- Holds and seals one 10 W xenon spot lamp on the front of a sewer camera head.
- Datum: lamp axis, on the flat mounting plate behind.
- The plate has two 3.4 mm screw holes, 9 mm either side of the axis, and a wire passage 13 mm below it, lined by a 5 mm insulating bush.
- Seals behind: a 6 x 1 mm O-ring round the wire passage, in a seat 8 mm across and 0.8 mm deep in the plate's face, presses on the lamp's flat back. Inside the lamp, bonded washers 5.7 mm across and 1 mm thick seal under the heads of the two M3 screws.
- Inside: a lampholder 10 mm across and 5.5 mm high, then a reflector bulb 31.9 mm across and 14 mm deep. The bulb's front lies 0.5 mm under the glass.
- Glass: 36 mm across, 2.5 mm thick. A ring with an internal M38 x 1 thread clamps it and reaches 7 mm below the glass's underside.
- A second lamp sits 42 mm away, so stay within 42 mm diameter.
- Sewage to 10 m depth, and the lamp's own heat.
- 300 a year.

The bulb's heat has to reach the mounting plate, so the cup is 6061-T6 with a solid 4 mm floor. It is round apart from three holes, so it is turned from bar.

Holder, bulb and gap add up to 5.5 + 14 + 0.5 = 20 mm. With the floor, the mouth stands at 24 mm. The 32 mm bore centres the 31.9 mm bulb.

The glass seals on a 1 mm O-ring in a face groove 0.78 mm deep, which squeezes the cord by 22%. The groove has a wall on both sides, so the ring cannot slip into the lamp or out under the clamp.

The clamping ring must press on the glass and nothing else. Its skirt ends 17 mm above the plate and the cup's shoulder lies at 16.7 mm, which leaves 0.3 mm free. A relief below the M38 x 1 thread lets the tool run out. The body is 39 mm across, 3 mm from its neighbour.

The model, in CadQuery:

```python
"""Spot cup."""

import cadquery as cq

CLEARANCE = {2: 2.4, 2.5: 2.9, 3: 3.4, 4: 4.5, 5: 5.5, 6: 6.6}
LEAD_IN = 0.3
BEZEL_GAP = 0.3
SPOT_SKIRT = 7
SPOT_SEAL = 33
GROOVE = {2: (2.6, 1.55), 1.5: (2, 1.15), 1: (1.3, 0.78)}  # width and depth for each O-ring cord
SPOT_CUP = 24
SPOT_WIRE = 13  # below the lamp's axis


def turned(*corners):
    """Revolves an outline of (diameter, height) corners."""
    outline = cq.Workplane("XZ").polyline([(d / 2, z) for d, z in corners]).close()
    return outline.revolve(360, (0, 0, 0), (0, 1, 0))


def glass_groove(bore, z):
    """For an O-ring of 1 mm cord, with a wall on both sides."""
    width, depth = GROOVE[1]
    ring = cq.Workplane("XY", origin=(0, 0, z - depth))
    return ring.circle(bore / 2 + width).circle(bore / 2).extrude(depth)


shoulder = SPOT_CUP - BEZEL_GAP - SPOT_SKIRT
part = turned(
    (0, 0), (39 - 2 * LEAD_IN, 0), (39, LEAD_IN), (39, shoulder), (36.6, shoulder),
    (36.6, SPOT_CUP - 5), (38, SPOT_CUP - 5), (38, SPOT_CUP - 0.7), (38 - 2 * 0.7, SPOT_CUP),  # M38 x 1
    (32, SPOT_CUP), (32, 4), (0, 4),
)
part = part.cut(glass_groove(SPOT_SEAL, SPOT_CUP))
part = (
    part.copyWorkplane(cq.Workplane("XY", origin=(0, 0, 4)))
    .pushPoints([(18 / 2, 0), (-18 / 2, 0)])
    .hole(CLEARANCE[3], 4)
    .pushPoints([(0, -SPOT_WIRE)])
    .hole(5, 4)
)

result = part
```
